The shoulder joint of a robot arm turns on a crossed roller bearing, and this part holds the bearing's outer ring in its housing and carries the joint's lip seal; ten are needed a year. Measured outward from the ring's front face, the ring is 100 mm across and may be 0.12 mm under its nominal width, the housing's face lies at -2.3 mm with twelve M4 threads equally spaced on a 114 mm circle, the seal measures 80 × 100 × 5.5 mm, and the turning link leaves a pocket 133 mm across that ends at +10 mm. The joint passes a tilting moment of up to 480 Nm, outdoors in rain and spray.

The cap has to press on the ring and on nothing else. Its back therefore stops 0.3 mm short of the housing, which still leaves a gap when the ring is 0.12 mm thin. A bore of 100.06 mm laps 2 mm over the ring and centres the cap, and a lip 3 mm thick bears on the outer 4 mm of the ring's face. Ahead of the lip a 100 mm bore, 6 mm deep, takes the seal.

The tilting moment loads the worst screw with 4 × 480 / (12 × 0.114) = 1.4 kN, which an M4 of class 12.9 holds with ease. The heads sink 4.2 mm, so nothing stands out toward the turning link. At 130 mm across and 11 mm long, the cap clears the pocket by 1.5 mm at the side and 1 mm in front. It is turned from aluminium tube, so bore, lip and seal seat share one axis, and the screw seats are then milled.

The model, in FreeCAD:

```python
"""Bearing cap 40. z points outward; the ring's front face, from which the brief measures, lies at z = 79."""

import FreeCAD as App
import Part
from FreeCAD import Vector
from math import cos, radians, sin

CLEAR = {3: 3.4, 4: 4.5, 5: 5.5, 6: 6.6, 8: 9, 10: 11}
CBORE = {3: 6, 4: 7.5, 5: 9.5, 6: 11, 8: 14}
EDGE = 0.3  # lead-in chamfer
Z = Vector(0, 0, 1)


def polar(r, angle):
    return r * cos(radians(angle)), r * sin(radians(angle))


def ring(pcd, count, z, start=0):
    return [Vector(*polar(pcd / 2, start + 360 * k / count), z) for k in range(count)]


def holes(points, out, d, depth):
    """Holes into the face whose outward normal is out."""
    return [Part.makeCylinder(d / 2, depth, p, out * -1) for p in points]


FIT = 0.06
CAP_LAP, RING_LAND = 2, 4  # a cap centres on so much of the outer ring; it and the housing bear on so much of the ring's faces

# cap: outside, screw circle; lip: its thickness ahead of the bearing; seal: outside, and the depth of its seat.
length, flange = 53, 13
bearing = (70, 100, 13, 82)
cap = (130, 114)
cap_screw = (4, 16)
lip = 3
seal = (100, 6)

bearing_front = length + flange + bearing[2]
lip_front = bearing_front + lip
front = lip_front + seal[1]
back = bearing_front - CAP_LAP
cap_sink = cap_screw[0] + 0.2

outer_r = cap[0] / 2
seal_r = seal[0] / 2
lip_r = bearing[1] / 2 - RING_LAND
bearing_r = (bearing[1] + FIT) / 2

# Half the section of the turned piece, with its edges broken.
section = [
    Vector(outer_r - EDGE, 0, back),
    Vector(outer_r, 0, back + EDGE),
    Vector(outer_r, 0, front - EDGE),
    Vector(outer_r - EDGE, 0, front),
    Vector(seal_r + EDGE, 0, front),
    Vector(seal_r, 0, front - EDGE),
    Vector(seal_r, 0, lip_front),
    Vector(lip_r + EDGE, 0, lip_front),
    Vector(lip_r, 0, lip_front - EDGE),
    Vector(lip_r, 0, bearing_front + EDGE),
    Vector(lip_r + EDGE, 0, bearing_front),
    Vector(bearing_r, 0, bearing_front),
    Vector(bearing_r, 0, back + EDGE),
    Vector(bearing_r + EDGE, 0, back),
]
part = Part.Face(Part.makePolygon(section + section[:1])).revolve(Vector(0, 0, 0), Z, 360)

cap_screws = ring(cap[1], 12, front)
part = part.cut(holes(cap_screws, Z, CLEAR[cap_screw[0]], front - back))
part = part.cut(holes(cap_screws, Z, CBORE[cap_screw[0]], cap_sink))

result = part
Part.show(result)
```
